- Keeps two sliding jaws in their way at the end of a round gripper, 66 mm across. Five a year.
- Datum: the gripper's axis, on its end face.
- The way is 22 mm wide and runs right across the face. The jaws fill it and lie just below the face.
- Each jaw has a neck, 16 mm wide, that rises through this piece. The necks' outer sides move from 7 to 19 mm from the axis. An 8 mm thick wedge rises between them.
- The end face has two M3 threads, 27 mm from the axis, on the line square to the way.
- Fingers are screwed on from 7 mm above the face.
- When gripping, each jaw's inner end lifts with about 240 N.
- The sliding faces are greased.

The jaws need a lid with a window. I make it a disc 65 mm across, 0.5 mm inside the gripper's edge, with a 17 x 44 mm opening. The necks have 0.5 mm to spare on each side and 3 mm at the end of their travel. The disc overlaps each shoulder of the jaws by 2.5 mm, and these two lips hold them down.

The two jaws together lift with 480 N, which divides between the lips. Each 240 N acts about 17 mm from its screw, so 4.1 N m bends the disc across the screw hole, where about 33 mm of width is left. At 3 mm thick that is 83 MPa, under half the yield strength of stainless 304. The same thickness leaves 4 mm below the fingers, enough for the button heads.

It is a flat laser-cut piece. Tumbling takes off the burr, which would otherwise scrape the jaws and the grease.

The model, in FreeCAD:

```python
"""Jaw guide. The origin is on the gripper's axis, 156 mm behind its end face; z points out of that face, and y runs along the way."""

import math
import FreeCAD as App
import Part
from FreeCAD import Vector

GRIPPER_D = 66
GRIPPER_END = 156
GUIDE_T = 3
JAW_TANG = 16
WEDGE_HALF = 20
CLEARANCE = {2.5: 2.9, 3: 3.4, 4: 4.5, 5: 5.5, 6: 6.6, 8: 9}


def ring(pcd, count, start=0):
    return [(pcd / 2 * math.cos(a), pcd / 2 * math.sin(a)) for a in (math.radians(start + 360 * k / count) for k in range(count))]


guide = Part.makeCylinder((GRIPPER_D - 1) / 2, GUIDE_T, Vector(0, 0, GRIPPER_END))

half_x, half_y = JAW_TANG / 2 + 0.5, WEDGE_HALF + 2
slot = Part.makeBox(2 * half_x, 2 * half_y, GUIDE_T, Vector(-half_x, -half_y, GRIPPER_END))
slot = slot.makeFillet(1, [e for e in slot.Edges if e.BoundBox.ZLength > GUIDE_T / 2])

# Clearance holes
holes = [Part.makeCylinder(CLEARANCE[3] / 2, GUIDE_T, Vector(x, y, GRIPPER_END)) for x, y in ring(54, 2)]

guide = guide.cut([slot, *holes])

result = guide
Part.show(result)
```
